A domed plastic lid covers the batteries of a drone and is locked by one M4 screw. The screw's head sits in a flat metal ring under the dome, so the key has to pass through the dome. Rain that enters there must not reach the batteries. This part closes the gap between ring and dome round the screw.

Requirements, from the ring's top face and the screw's axis:
1. The recess in the ring and the hole in the dome are both 8 mm. The screw's head is 7 mm across and must lift out freely. Below the recess the screw passes through the ring in a 4.5 mm hole, which lies outside the lid's gasket.
2. The dome's inside is a sphere of 199 mm radius. Its centre lies 139 mm to one side of the screw and 135.3 mm below the ring's top.
3. Watertight at both ends, with no room for screws.
4. No load but the key's touch. -20 to 45 °C.
5. 150 a year.

What is wanted is a short pipe with one flat end and one end cut to a sphere. The slope is steep: the wall is 12.1 mm high on the side toward the lid's centre and only 1.4 mm on the far side. Turning would leave that curved cut for a second set-up. Printed in PA12 powder it comes out in one step, with no tool to pay back over 150 pieces.

The bore is 8 mm, the same as the holes above and below, so the screw's head passes without a ledge to catch on. With 11 mm outside, the wall is 1.5 mm, which gives the glue a ring to hold at each end. The top follows a sphere of 198.9 mm, 0.1 mm inside the dome, for an even bond line. Water that runs down the hole can't spread under the dome. What seeps past the screw's head leaves through the ring's 4.5 mm hole, outside the lid's gasket, and so doesn't reach the batteries.

The model, in build123d:

```python
"""Screw well."""

import math
from build123d import *

GLUE = 0.1  # bond line
DOME_R, DOME_H = 200, 67.5
LID_WALL = 1
DOME_LIFT = 0.2  # height of the dome's edge above the ring's underside
LID_RING_T = 3
LID_SCREW_X = 139
WELL_D = 11
WELL_BORE = 8


def dome(wall=0, foot=0):
    """The lid's dome as a solid, wall inside its skin, down to the height foot."""
    r, centre = DOME_R - wall, DOME_H - DOME_R
    edge = (math.sqrt(r ** 2 - (foot - centre) ** 2), foot)
    with BuildPart() as shape:
        with BuildSketch(Plane.XZ):
            with BuildLine():
                TangentArc((0, centre + r), edge, tangent=(1, 0))
                Polyline(edge, (0, foot), (0, centre + r))
            make_face()
        revolve(axis=Axis.Z)
    return shape.part.rotate(Axis.Z, 90)


room = dome(LID_WALL + GLUE)
with BuildPart() as well:
    with BuildSketch():
        Circle(WELL_D / 2)
        Circle(WELL_BORE / 2, mode=Mode.SUBTRACT)
    extrude(amount=DOME_H)
    with Locations((-LID_SCREW_X, 0, DOME_LIFT - LID_RING_T)):
        add(room, mode=Mode.INTERSECT)

result = well.part
```
